Deep inside a robot's wrist casting, a 35 × 62 × 14 ball bearing must be held in line and located both ways while gear forces of up to 1.5 kN beside it reverse; this part carries it from the casting's rear. Distances are in mm behind the wrist centre: the bearing lies at 83 to 97, a gear hub of Ø62 ends at 73 and its Ø48 boss at 82, the casting offers a Ø72 H7 bore from 227 to 261 and a Ø85 recess from there to 267, where a reducer's flat face closes it, and the cavity between is Ø76. A Ø35 shaft turns through it, in grease, and the yearly need is 500.

The bearing sits about 140 mm beyond the only bore that can hold the sleeve, so stiffness and a firm root decide the shape. It is turned from C45 hollow bar, whose Ø50 bore stays as bought and clears the shaft by 7.5 mm.

The root is Ø72.08 over 32 mm, pressed in 0.03 to 0.1 mm tight, since a sliding fit would rock at each reversal. A Ø84 flange seats in the recess and ends 0.1 mm short of the reducer's face, so the reducer still bears on the casting.

The long part is Ø70, 3 mm clear of the cavity. Taking 1.5 kN at 139 mm, it bends by less than 0.01 mm.

The front is bored to Ø61.98 for the bearing, which rests on a shoulder at 97 mm and is held by a circlip in a Ø65 groove. The end stops at 76.5 mm, 3.5 mm short of the gear's Ø62 hub, and the circlip's lugs clear its boss by 1.2 mm.

CAD program (CadQuery, mm):

```python
"""J5 sleeve. The origin is the wrist centre and z points forward, so places behind the centre have negative z."""

import cadquery as cq

RING_PRESS = 0.02  # a bearing's seat is this much under its outer ring, as N7 gives
CLIP_62_GROOVE, CLIP_62_THICKNESS = 65, 2
CLIP_PLAY = 0.1

J5_D = 35
SLIDING_MITRE_BACK = 82
J5_SHIM = (J5_D, 42, 1)
BEARING_6007 = (J5_D, 62, 14)
J5_BEARING_AT = SLIDING_MITRE_BACK + J5_SHIM[2]
J4_CARRIER_X = -267
BODY_SLEEVE_SEAT_D, BODY_SLEEVE_SEAT_LEVEL = 72, J4_CARRIER_X + 6
J5_SEAT_R, J5_SLEEVE_END = (BEARING_6007[1] - RING_PRESS) / 2, 6.5 - J5_BEARING_AT
J5_SLEEVE_D, J5_SLEEVE_BACK = BODY_SLEEVE_SEAT_D + 0.08, J4_CARRIER_X + 0.1
J5_SLEEVE = [
    (25, J5_SLEEVE_BACK),
    (42, J5_SLEEVE_BACK),
    (42, BODY_SLEEVE_SEAT_LEVEL),
    (J5_SLEEVE_D / 2, BODY_SLEEVE_SEAT_LEVEL),
    (J5_SLEEVE_D / 2, -229),
    (35, -228),
    (35, J5_SLEEVE_END),
    (J5_SEAT_R, J5_SLEEVE_END),
    (J5_SEAT_R, -J5_BEARING_AT - BEARING_6007[2]),
    (25, -J5_BEARING_AT - BEARING_6007[2]),
]

sleeve = (
    cq.Workplane("XZ")
    .polyline(J5_SLEEVE)
    .close()
    .revolve(360, (0, 0), (0, 1))
    .faces("<Z or >Z")
    .edges()
    .chamfer(0.5)
)

# The groove of the circlip that bears on the bearing's front face
groove = (
    cq.Workplane("XY", origin=(0, 0, -J5_BEARING_AT))
    .circle(CLIP_62_GROOVE / 2)
    .extrude(CLIP_62_THICKNESS + CLIP_PLAY)
)

result = sleeve.cut(groove)
```
